The hull of a rescue multicopter needs a weatherproof back that encloses its frame and takes a battery cover and a mast; 50 are made a year, with no budget for steel moulds. Measured from the craft's vertical axis (x right as seen from ahead, y aft) and the ground, it meets the lower shell at z = 644, a line that falls to 576 at the nose, y = -402, where a 15.5 mm camera sits on the joint. Three collars adjoin it 300 mm out, at -30, 90 and 210 degrees. Batteries 164 mm square pass through its top, one behind the other at a pitch of 187 mm, centred on y = -9, and the cover seats at z = 713. Threaded bosses 10 mm across stand at (±95, -195), (±95, 169) and (±8, 286), and mast wires pass at (0, 252). The frame inside reaches z = 685. The shell bears rain, sun and handling, and through the cover's four bosses it keeps the two 3.9 kg packs from lifting; the frame carries the flight loads.

This is a large, thin skin with little load, and 50 a year don't pay for an injection mould. I vacuum-form it in ASA, which stands sun and rain, with a 2.2 mm wall, and paint it.

Forming over a one-sided mould sets the shape. The joint follows the hull's widest line, so every wall above it leans inward and the shell draws straight off. The ends have 2 degrees of draft, and the raised seat for the cover has sides at 25 degrees with a 6 mm edge radius, so that the sheet isn't stretched thin over a sharp step.

After forming, the openings are trimmed. The battery bay is 168 × 358 mm with 7 mm corners, which leaves 2 mm beside the packs and 3.5 at their ends. Six 10.3 mm holes take the bosses, and a 20 mm hole the mast's wires. Half of the camera's hole lies in this edge and half in the lower shell's.

The part in build123d (millimetres):

```python
"""Upper shell."""

import functools
import math
from build123d import *

def polar(r, degrees):
    return r * math.cos(math.radians(degrees)), r * math.sin(math.radians(degrees))


def facing(point, normal):
    """The mouth of a hole or the seat of a screw: at point, with z along the outward normal."""
    return Location(Plane(point, z_dir=normal))


UP, DOWN = (0, 0, 1), (0, 0, -1)
HANGING = (Align.CENTER, Align.CENTER, Align.MAX)
LOBES = (-30, 90, 210)  # right shoulder, tail, left shoulder
SHELL = 2.2
DRAFT = 2
LEAST_BLEND = 8
CHINE_Z = 644  # the shells part on the chine, which falls toward the nose ahead of the shoulders
FRONT_CHINE, CHINE_BREAK = [(0, 576), (18, 576), (99, 597), (162, 628), (217, CHINE_Z)], -150  # x, z; y
BELLY_Z, COAMING_Z, OPENING_R = 521, 713, 7
LAND_SIDE, MAST_LAND_SIDE = (25, 6), (6, 4.5)  # draft and edge radius of the flat seats
COLLAR_R = 300
BAY_W, BAY_L, BAY_Y = 168, 358, -9
COAMING_W, COAMING_L = 222, 410
HATCH_W, HATCH_L, HATCH_RIM = 338, 250, 12
HULL_ROWS = [
    (-402, 590, 10, 588, 18, 576, 10, 564, 562),
    (-394, 603, 18, 599, 32, 580, 20, 557, 554),
    (-375, 626, 29, 619, 52, 585, 35, 547, 543),
    (-340, 657, 49, 645, 77, 591, 54, 537, 533),
    (-300, 683, 72, 670, 99, 597, 74, 531, 528),
    (-260, 701, 94, 691, 116, 605, 92, 528, 526),
    (-222, 710, 114, 706, 131, 613, 100, 527, 525),
    (-150, 711, 125, 710, 144, 628, 108, 527, 525),
    (0, 711, 126, 710, 151, 640, 112, 527, 525),
    (120, 711, 124, 710, 148, CHINE_Z, 112, 527, 525),
    (200, 710, 116, 708, 138, CHINE_Z, 104, 556, 552),
    (250, 708, 86, 703, 112, CHINE_Z, 82, 593, 590),
    (COLLAR_R, 704, 48, 698, 84, CHINE_Z, 55, 622, 620),
]
SHOULDER_FAN = 320
SHOULDER_ROWS = [
    (0, 705, -95, 165, 700, -165, 598, 245, -135, 175, 588, 586),
    (6, 707, -76, 116, 703, -143, 606, 192, -112, 133, 594, 592),
    (11, 708, -60, 92, 704, -116, 616, 150, -85, 104, 601, 599),
    (16, 708, -55, 74, 702.5, -95, 627, 122, -68, 84, 607, 605),
    (22, 706, -53, 59, 700, -86, 635, 100, -61, 68, 614, 612),
    (30, 704, -48, 48, 698, -84, CHINE_Z, 84, -55, 55, 622, 620),
]
NACELLE_ROWS = [  # along y: x at the chine's height; x and z of the lower outer corner
    (-223, 238, 180, 529),
    (-130, 235, 190, 523),
    (140, 199, 190, 523),
    (270, 158, 143, 586),
]
NACELLE_INNER_X, NACELLE_EDGE = -30, 3.5
INTAKE_BACK = -141
INTAKE_RAKE = 6
BOSS_D = 10
NACELLE_ROOF = 655
LENS_Z = FRONT_CHINE[0][1]
CAMERA_HOLE = 15.875
CAMERA_PLACE = facing((0, HULL_ROWS[0][0], LENS_Z), (0, -1, 0))
MAST_FOOT = (52, 216, 298, COAMING_Z)
MAST_SCREWS, MAST_WIRE_Y, MAST_WIRE_D = [(-8, 286), (8, 286)], 252, 20
COVER_SCREWS = [(x, y) for x in (-95, 95) for y in (-195, 169)]


def bore(d, depth):
    """A flat-bottomed hole under each current location."""
    Cylinder(d / 2, depth, align=HANGING, mode=Mode.SUBTRACT)


def on_level(points, z, normal=UP):
    return [facing((x, y, z), normal) for x, y in points]


def outline(points, radius=0):
    """A polygon as a sketch, its corners rounded by one radius or by a list of them."""
    area = sum(a[0] * b[1] - a[1] * b[0] for a, b in zip(points, points[1:] + points[:1]))
    radii = radius if isinstance(radius, (list, tuple)) else [radius] * len(points)
    with BuildSketch(mode=Mode.PRIVATE) as sketch:
        Polygon(*(points if area > 0 else points[::-1]), align=None)
        for point, r in zip(points, radii):
            if r:
                fillet(sketch.vertices().sort_by_distance((*point, 0))[0], r)
    return sketch.sketch


def slab(x=(-999, 999), y=(-999, 999), z=(-999, 999)):
    """A box between the limits given."""
    return Solid.make_box(x[1] - x[0], y[1] - y[0], z[1] - z[0], Plane((x[0], y[0], z[0])))


def across_y(y):
    """A sketch plane at y, with the product's x and z as its axes; it faces the front."""
    return Plane.XZ.offset(-y)


def spaced(first, last, count):
    return [first + (last - first) * k / (count - 1) for k in range(count)]


def row_at(rows, x):
    """The row at x, on curves that pass through the given rows and never overshoot them."""
    rates = [[(v - u) / (b[0] - a[0]) for u, v in zip(a, b)] for a, b in zip(rows, rows[1:])]
    inner = [[2 * p * q / (p + q) if p * q > 0 else 0 for p, q in zip(a, b)] for a, b in zip(rates, rates[1:])]
    slopes = [rates[0], *inner, rates[-1]]
    k = min(max(sum(r[0] <= x for r in rows) - 1, 0), len(rows) - 2)
    h = rows[k + 1][0] - rows[k][0]
    t = (x - rows[k][0]) / h
    return [(1 + 2 * t) * (1 - t) ** 2 * a + t * (1 - t) ** 2 * h * p + t * t * (3 - 2 * t) * b + t * t * (t - 1) * h * q
            for a, b, p, q in zip(rows[k], rows[k + 1], slopes[k], slopes[k + 1])][1:]


def inset(points, ahead, wall):
    """An anticlockwise polygon moved in by a wall; ahead is the same polygon 1 mm further along the loft."""
    sides, moved = [], []
    for a, b, c, d in zip(points, points[1:] + points[:1], ahead, ahead[1:] + ahead[:1]):
        normal = Vector(a.Y - b.Y, b.X - a.X).normalized()
        sides.append((normal, [wall * math.hypot(1, normal.dot(run)) for run in (c - a, d - b)]))
    for p, (m, (_, s)), (n, (t, _)) in zip(points, sides[-1:] + sides, sides):
        moved.append(p + (m + n) * ((s + t) / 2 / (1 + m.dot(n))) + (m - n) * ((s - t) / 2 / max(1 - m.dot(n), 0.05)))
    return moved


def blended(points, inner, shares, lay):
    """A closed outline through the inner points. Its corners are concentric with those of points, each of which is blended
    over its share of the two sides that meet there."""
    def tangent_point(k, toward):
        side = points[toward] - points[k]
        least = min(LEAST_BLEND, (1 - shares[toward]) * side.length / 2)
        leg = max(shares[k] * side.length, least) - (inner[k] - points[k]).dot(side.normalized())
        return inner[k] + (inner[toward] - inner[k]).normalized() * max(leg, 0.5)

    bends = [[lay(p) for p in (tangent_point(k, k - 1), inner[k], tangent_point(k, (k + 1) % len(points)))]
             for k in range(len(points))]
    return Wire([edge for bend, after in zip(bends, bends[1:] + bends[:1])
                 for edge in (Edge.make_bezier(*bend), Edge.make_line(bend[2], after[0]))])


def along_x(s, p):
    return Vector(s, p.X, p.Y)


def along_y(s, p):
    return Vector(p.X, s, p.Y)


def along_fan(s, p):
    hub = Vector(COLLAR_R, -SHOULDER_FAN).rotate(Axis.Z, LOBES[0])
    return hub + Vector(*polar(SHOULDER_FAN + p.X, 90 - s), p.Y)


def faired(rows, shape, shares, stations, wall=0, lay=along_x, ruled=False):
    """A smooth solid through sections. shape turns a row into corners; with a wall, it is the room inside."""
    wires = []
    for s in stations:
        points, further = ([Vector(p) for p in shape(*row_at(rows, at))] for at in (s, s + 0.2))
        ahead = [p + (q - p) / (lay(s + 0.2, p) - lay(s, p)).length for p, q in zip(points, further)]
        wires.append(blended(points, inset(points, ahead, wall), shares, functools.partial(lay, s)))
    return Solid.make_loft(wires, ruled)


def stations_of(rows, shift=0):
    """The places of the rows, the first one shifted."""
    return [rows[0][0] + shift, *(row[0] for row in rows[1:])]


CREASES = (0.6, 0.25, 0.12, 0.16, 0.7, 0.16, 0.12, 0.25)  # keel and crown are broad, chines and bonnet lines crisp


def hull_shape(crown, top, top_z, chine, chine_z, bilge, bilge_z, keel):
    return [(0, keel), (bilge, bilge_z), (chine, chine_z), (top, top_z),
            (0, crown), (-top, top_z), (-chine, chine_z), (-bilge, bilge_z)]


def shoulder_shape(crown, top_a, top_b, top_z, chine_a, chine_z, chine_b, bilge_a, bilge_b, bilge_z, keel):
    return [(0, keel), (bilge_b, bilge_z), (chine_b, CHINE_Z), (top_b, top_z),
            (0, crown), (top_a, top_z), (chine_a, chine_z), (bilge_a, bilge_z)]


def nacelle_shape(chine, low_x, low_z):
    return [(NACELLE_INNER_X, low_z), (low_x, low_z), (chine, CHINE_Z), (chine - 2.5, NACELLE_ROOF),
            (NACELLE_INNER_X, NACELLE_ROOF)]


def hull_body(wall=0):
    """The right half."""
    return faired(HULL_ROWS, hull_shape, CREASES, stations_of(HULL_ROWS, wall), wall, along_y).split(Plane.YZ)


def shoulder_body(wall=0):
    return faired(SHOULDER_ROWS, shoulder_shape, CREASES, spaced(0, SHOULDER_ROWS[-1][0], 11), wall, along_fan)


def nacelle_body(wall=0):
    shares = (0.05, 0.04, 0.02, 0.03, 0.05)
    return faired(NACELLE_ROWS, nacelle_shape, shares, stations_of(NACELLE_ROWS), wall, along_y, ruled=True)


INTAKE_WALL_PLANE = Plane((0, INTAKE_BACK, BELLY_Z), x_dir=(1, 0, 0), z_dir=(0, *polar(-1, INTAKE_RAKE)))


def drafted_block(width, length, radius, plane, depth, draft, edge, wall):
    """A pad with its flat top on a plane, widening downward; edge is the radius round its top."""
    levels = []
    for z in (wall, depth):
        more = z * math.tan(math.radians(draft)) - wall / math.cos(math.radians(draft))
        with BuildSketch(plane.offset(-z), mode=Mode.PRIVATE) as level:
            RectangleRounded(width + 2 * more, length + 2 * more, radius + more)
        levels.append(level.sketch.face().outer_wire())
    pad = Solid.make_loft(levels)
    return pad.fillet(edge - wall, pad.faces().sort_by(Axis(plane.origin, plane.z_dir))[-1].edges())


def wedged(solid, y, z, way):
    """Gives the end of a body at y its draft, above and below the parting at z."""
    for side in (-1, 1):
        solid = solid.split(Plane((0, y, z), z_dir=(0, *polar(-way, side * DRAFT))))
    return solid


def end_edges(solid, way):
    """The edges round the end of a body that looks forward (-1) or aft."""
    edges = [edge for face in solid.faces() if face.normal_at().Y * way > 0.99 for edge in face.edges()]
    return [edge for edge in edges if edges.count(edge) == 1]


@functools.cache
def fuselage(wall=0):
    """The right half as one solid, with flat seats for cover, mast and deck; given a wall, the room inside it."""
    width, front, rear, _ = MAST_FOOT
    lands = [drafted_block(COAMING_W, COAMING_L, 12, Plane((0, BAY_Y, COAMING_Z)), 14, *LAND_SIDE, wall),
             drafted_block(width, rear - front - 2, 8, Plane((0, (front + rear) / 2, COAMING_Z)), 20, *MAST_LAND_SIDE, wall),
             drafted_block(HATCH_W + 2 * HATCH_RIM, HATCH_L + 2 * HATCH_RIM + 6, HATCH_RIM,
                           Plane((0, 5, BELLY_Z), x_dir=(1, 0, 0), z_dir=DOWN), 9, *LAND_SIDE, wall)]
    nacelle = wedged(nacelle_body(wall).split(INTAKE_WALL_PLANE.offset(-wall), Keep.BOTTOM),
                     NACELLE_ROWS[-1][0] - 1 - wall, CHINE_Z, 1)
    hull = wedged(hull_body(wall), HULL_ROWS[0][0] + wall + 0.1, LENS_Z, -1)
    nacelle = nacelle.fillet(NACELLE_EDGE - wall, end_edges(nacelle, -1) + end_edges(nacelle, 1)).split(Plane.YZ)
    with BuildPart(mode=Mode.PRIVATE) as body:
        for solid in (hull, shoulder_body(wall), nacelle, *(land.split(Plane.YZ) for land in lands)):
            add(solid)
    return body.part


def below_chine():
    """All that lies under the parting of the two shells."""
    ahead = [(-9, FRONT_CHINE[0][1]), *FRONT_CHINE[1:], (FRONT_CHINE[-1][0], 750), (-9, 750)]
    with BuildPart(mode=Mode.PRIVATE) as below:
        add(slab(z=(0, CHINE_Z)))
        extrude(across_y(CHINE_BREAK) * outline(ahead), 999, mode=Mode.SUBTRACT)
    return below.part


BAY_OPENING = Pos(0, BAY_Y, COAMING_Z) * RectangleRounded(BAY_W, BAY_L, OPENING_R)
BOSS_SEATS = on_level(COVER_SCREWS + MAST_SCREWS, COAMING_Z)
UPPER_SHELL_HOLES = [(BOSS_D + 0.3, BOSS_SEATS), (MAST_WIRE_D, on_level([(0, MAST_WIRE_Y)], COAMING_Z))]
opening = BAY_OPENING
holes = UPPER_SHELL_HOLES
mode = Mode.SUBTRACT

outside, room, below = fuselage(), fuselage(SHELL), below_chine()
with BuildPart() as part:
    add(outside)
    add(room, mode=Mode.SUBTRACT)
    add(below, mode=mode)
    mirror(about=Plane.YZ)
    extrude(opening, 2 * SHELL, both=True, mode=Mode.SUBTRACT)
    for d, mouths in [*holes, (CAMERA_HOLE, [CAMERA_PLACE])]:
        with Locations(*mouths):
            bore(d, 2 * SHELL)

result = part.part
```
